One wall a year closes the rear end of a robot's box, lets out the warm air round a fanless 20 W computer, whose processor gives its heat to the floor plate, and carries the charge socket and a radio antenna. Measured from the wall's centre, x to the right as seen from the robot's front and z up, it stands between side channels whose webs are at x ±119.5 and whose legs reach in to x ±102.5 with inner faces at z ±30; floor and deck lie at z ±32.5. Behind it are M4 threads at (±113.5, 0) and M3 threads at (±8, ±26.5). The computer stands inside from x -101 to 4. The charge socket has an M16 thread and a 19 mm flange at (54, 20.5), and the antenna an M8 stud at (86, 19.5). People push the charge plug in by hand, indoors.

A flat plate does all of this, so it is laser-cut from 3 mm 6061-T6 and deburred, with every hole in the one cut.

The channels' legs set the outline. The full width of 238.2 mm is only 58.2 mm high, to pass between the legs. Between the leg tips the wall rises to 64.2 mm, which leaves 0.4 mm to floor and deck. The wall therefore never holds the deck up off its flanges.

Eight upright slots, 4 × 40 mm at 10 mm pitch, are centred at x -60, straight behind the computer. They open about 1,250 mm², and at 4 mm wide they keep fingers out.

The socket's hole is 16.2 mm and the antenna's 8.2 mm. They stand 32 mm apart, so the socket's flange and a 20 mm antenna dome leave 12.5 mm between them for fingers on the plug.

The model, in CadQuery:

```python
"""Rear wall, drawn flat round its centre: x as in the brief, y up (the brief's z), and its outer face on z = 0."""

import cadquery as cq

CLEAR = {2: 2.4, 3: 3.4, 4: 4.5, 5: 5.5, 8: 9}
BOX_W = 245
PLATE = 3
CHANNEL_H, CHANNEL_LEG, CHANNEL_T = 65, 20, 3
WALL_X = BOX_W / 2 - CHANNEL_T
END_PLAY = 0.4
BAR = 12  # square bar of posts and cleats
INSIDE_H = CHANNEL_H - 2 * CHANNEL_T  # as extruded, within 0.7
POST_X = WALL_X - BAR / 2
CLEAT_SCREW_X = 8
CLEAT_Z = (CHANNEL_H - BAR) / 2
VENT_W, VENT_PITCH = 4, 10
WALL_VENT_X, WALL_VENT_L, WALL_VENTS = -60, 40, 8
WHEEL_D = 125
AXLE_Z = WHEEL_D / 2
ANTENNA_HOLE = 8.2
JACK_AT, JACK_HOLE, RADIO_ANTENNA_AT = (54, 83), 16.2, (86, 82)  # x, and height over the ground, where the wall's centre is at AXLE_Z
SIDES = (-1, 1)
END_CLEAT_SCREWS = [(s * CLEAT_SCREW_X, v * CLEAT_Z) for v in SIDES for s in SIDES]


def end_wall_outline():
    """Fits between the channels, notched for their legs."""
    return (
        cq.Sketch()
        .rect(2 * (WALL_X - END_PLAY), INSIDE_H - 2 * END_PLAY)
        .rect(BOX_W - 2 * (CHANNEL_LEG + END_PLAY), CHANNEL_H - 2 * END_PLAY)
        .clean()
        .push([(s * POST_X, 0) for s in SIDES])
        .circle(CLEAR[4] / 2, mode="s")
        .reset()
        .push(END_CLEAT_SCREWS)
        .circle(CLEAR[3] / 2, mode="s")
        .reset()
    )


wall = cq.Workplane("XY").placeSketch(end_wall_outline()).extrude(PLATE)
wall = wall.faces(">Z").workplane(origin=(0, 0, 0))

for (x, z), d in ((JACK_AT, JACK_HOLE), (RADIO_ANTENNA_AT, ANTENNA_HOLE)):
    wall = wall.pushPoints([(x, z - AXLE_Z)]).hole(d)

wall = (
    wall.center(WALL_VENT_X, 0)
    .rarray(VENT_PITCH, 1, WALL_VENTS, 1)
    .slot2D(WALL_VENT_L, VENT_W, 90)
    .cutThruAll()
)

result = wall
```
